Seal the lid of a water tank that is opened by hand every few days. Datum is the tank's rim.

Inside the rim the tank measures 162 × 165 mm with 23.5 mm corners, and narrows by 0.8° per side going down. The lid has a plate that lies on the rim and a skirt 7 mm deep, 159 × 162 mm outside with 22 mm corners. The seal stays on the skirt when the lid comes off.

Two tanks use it. One is held 80 mbar below the room's pressure. The other must breathe through a notch in its wall, which reaches 6 mm below the rim, so the seal may not close that notch. Contents are tap water, dirty water and floor cleaner. Two per product, 400,000 a year.

Skirt and tank leave a gap of 1.5 mm all round. A solid ring 2 mm thick is squeezed by 0.5, a quarter of its thickness. That covers moulding errors over a 160 mm opening, but with such a ring the lid won't go on by hand. Silicone of 40 Shore A, with a modulus of about 1.5 MPa, answers a quarter of squeeze with some 0.375 MPa. On 610 × 4 mm that is 900 N, and at a friction of 0.5 the lid takes about 450 N to push in, unless the tank's walls bow out first. The section is therefore a band 0.7 mm thick with one lip, 0.5 mm thick and 2 mm long, which leans up and out from the band's foot to the same outside size. The lip bends in by the same 0.5 for a few newtons, and the room's pressure holds it to the wall. Even folded flat, band and lip take only 1.2 mm of the gap.

The ring is 158.8 × 161.8 mm inside, 0.2 under the skirt. That stretches it by only 0.13%, less than the moulding error of a silicone ring this size, and the skirt is smooth, so by itself the ring can stay behind in the tank when the lid comes off. It is therefore glued to the skirt all round with silicone adhesive, which also seals behind it. Its height is 4 mm. The notch in the vented tank then stays open for 2 mm below the ring, and one gasket serves both tanks.

Silicone keeps its spring in water and cleaner. The mould parts at the lip's end. That end is cut upright and the parting runs along its top edge, which turns away from the wall as the lip bends.

CAD program (build123d, mm):

```python
"""Tank gasket, glued to the lid's skirt. The tank's rim is at z = 508, and the ring reaches 4 below it."""

from build123d import *

DRAFT = 0.6
TANK = (167, 170)
TANK_TOP = 508
TANK_R = 26
BAND, REACH = 0.7, 2  # how far the band and the lip stand outside the ring's bore
LIP_RISE, LIP_END = 1.5, 0.77  # the lip's rise, and the height of its upright end: 2 long and 0.5 thick on the slant
WORKPLANES = {"z": (Plane.XY, 1), "y": (Plane.XZ, -1), "x": (Plane.YZ, 1)}  # sketches read (x, y), (x, z) and (y, z)


def rects(width, height, *points, r=0, turn=0):
    with BuildSketch() as sketch:
        with Locations(*(points or [(0, 0)])):
            RectangleRounded(width, height, r, rotation=turn) if r else Rectangle(width, height, rotation=turn)
    return sketch.sketch


def prism(sketch, start, end, draft=DRAFT, along="z"):
    """Solids from a sketch: true to size at start, and narrowing toward end by the draft."""
    plane, way = WORKPLANES[along]
    solids = []
    for face in (face for one in (sketch if isinstance(sketch, list) else [sketch]) for face in one.faces()):
        neutral = Plane((0, 0, way * start), z_dir=(0, 0, way * (end - start)))
        solid = Solid.extrude(face.moved(Location((0, 0, way * start))), (0, 0, way * (end - start)))
        if draft:
            solid = solid.draft([side for side in solid.faces() if abs(side.normal_at().Z) < 0.5], neutral, draft)
        solids.append(solid.moved(plane.location))
    return solids


def pocket(sketch, start, end, draft=DRAFT, along="z"):
    add(prism(sketch, start, end, draft, along), mode=Mode.SUBTRACT)


def round_skirt(grow):
    """The ring's bore, 0.2 under the lid's skirt, or an outline that far outside it."""
    return rects(TANK[0] - 8.2 + 2 * grow, TANK[1] - 8.2 + 2 * grow, r=TANK_R - 4.1 + grow)


def flare(*rings):
    """A solid through outlines round the skirt, each given by its height and by how far it stands outside the bore."""
    return Solid.make_loft([round_skirt(grow).face().outer_wire().moved(Location((0, 0, z))) for z, grow in rings], ruled=True)


foot = TANK_TOP - 4

with BuildPart() as gasket:
    add(flare((foot, BAND), (foot + LIP_RISE, REACH), (TANK_TOP, REACH)))  # the lip's underside and its upright end
    over_lip = flare(*[(foot + LIP_END + k * LIP_RISE, BAND + k * (REACH - BAND)) for k in (-0.3, 3)])
    add(over_lip - prism(round_skirt(BAND), foot, TANK_TOP + 2, 0)[0], mode=Mode.SUBTRACT)  # the groove between band and lip, open to the room's pressure
    pocket(round_skirt(0), foot, TANK_TOP, 0)

result = gasket.part
```
